- Front wall of the freezer tower in a soft-serve kiosk. It carries the freezing cylinder, and a removable head seals against it.
- Datum: the cylinder's axis. Right and up are positive.
- Cylinder: 101.6 mm outside, its front end level with this wall's front face. Four M8 studs pass on a 100 × 114 mm rectangle.
- Behind the wall, a 7.94 mm stainless flange is welded to wall and cylinder, and the studs are screwed into it. It is 130 × 144 mm, with a tongue 80 mm wide that runs up to +182.
- The actuator's bracket is welded to the front face, 70 mm wide, from +132 to +174. The actuator's axis stands 80 mm in front of the wall.
- The head's O-ring runs in a groove from 104 to 114 mm in diameter.
- Frame: M5 threads at x ±299.7, y −260 and +160; positions vary by 0.7 mm.
- Cables pass at (0, +196) and (262, +90). A head switch sits behind at (71, +7); an earth lead behind at (200, −260).
- The wall closes a front 640 mm wide, from 313 mm below the axis to 247 mm above it.
- Loads: 300 N from the valve's actuator. Wet, washed daily. 60 a year.

This wall is a food surface, a sealing face and a bracket at once. A flat 3.04 mm sheet of 304 does all three once the flange is welded on behind: it welds to the stainless cylinder and stays flat enough for an O-ring. The actuator's 300 N, 80 mm out, bends the wall with 24 N m. Over the tongue's 80 mm width that would be 195 MPa in the sheet alone, close to the yield of 304 at about 205 MPa; in the 7.94 mm tongue it is 29 MPa.

The cylinder passes through a 102 mm hole and is welded in, with the weld dressed flush. The O-ring then runs on plain sheet just outside the joint, and no crevice is left for mix.

The frame holes are 6.5 mm for M5 screws, which gives 0.75 mm of float each way, so the welded frame cannot strain the cylinder. Stud holes are 9 mm. Cable holes are 12 mm for rubber grommets. The switch has a tapped M3 hole, and the earth lead a pressed-in stud, so neither needs a nut on the food side. Laser cutting places the larger holes in one setting; the stud's hole is drilled and the M3 hole tapped, and passivation follows.

The model, in CadQuery:

```python
"""Tower front.

z counts from the floor. The cylinder's axis runs along y at x = 0, z = 1040; the wall's front face lies at y = 130 and looks toward -y.
"""

import cadquery as cq

CLEAR = {2: 2.4, 2.5: 2.9, 3: 3.4, 4: 4.5, 5: 5.5, 6: 6.6, 8: 9}  # ISO 273 clearance holes

TUBE = 38.1
TOWER_Y = (130, 580)
TOWER_Z = 1290
PANEL_T, PLATE_T = 1.21, 3.04
RAIL_Z = TOWER_Z - PLATE_T  # top of the frame
SIDES = (1, -1)
CLINCH_STUD = (4, 12)


def grid(w, h):
    return [(i * w / 2, k * h / 2) for k in SIDES for i in SIDES]


CAB_X = 320
DECK_Z = 730
UNDER_DECK = DECK_Z - PLATE_T
HALF_TUBE = TUBE / 2
FRAME_X = CAB_X - PANEL_T - HALF_TUBE
FREEZER_Z = 1040
PANEL_CLEAR = 6.5  # the rivet nuts' holes are drilled from a jig once the frame is welded, and each panel floats 0.75 on its screws
TOWER_SCREW_Z = (300, 780, 1200)
TOWER_SCREWS = [(side * FRAME_X, z) for side in SIDES for z in TOWER_SCREW_Z[1:]]
TOWER_EARTH = (200, 780)
GROMMET_HOLE = 12
TOWER_CABLE_HOLES = [(0, 1236), (262, 1130)]
SENSOR_HOLE = 7  # reed switch: its screw's distance from its middle
CYLINDER_D = 101.6
STUD_GRID = (100, 114)
HEAD_SENSOR = (71, FREEZER_Z)  # the beater runs only while the head is on
HEAD_SENSOR_SCREWS = [(HEAD_SENSOR[0], HEAD_SENSOR[1] + SENSOR_HOLE)]

panel = (
    cq.Workplane("XZ", origin=(0, TOWER_Y[0], 0))
    .moveTo(0, (UNDER_DECK + RAIL_Z) / 2)
    .rect(2 * CAB_X, RAIL_Z - UNDER_DECK)
    .extrude(-PLATE_T)
    .pushPoints([(0, FREEZER_Z)])
    .hole(CYLINDER_D + 0.4)
    .pushPoints([(x, FREEZER_Z + z) for x, z in grid(*STUD_GRID)])
    .hole(CLEAR[8])
    .pushPoints(TOWER_CABLE_HOLES)
    .hole(GROMMET_HOLE)
    .pushPoints(TOWER_SCREWS)
    .hole(PANEL_CLEAR)
    .pushPoints([TOWER_EARTH])
    .hole(CLINCH_STUD[0])
    .pushPoints(HEAD_SENSOR_SCREWS)
    .hole(3)
)

result = panel
```
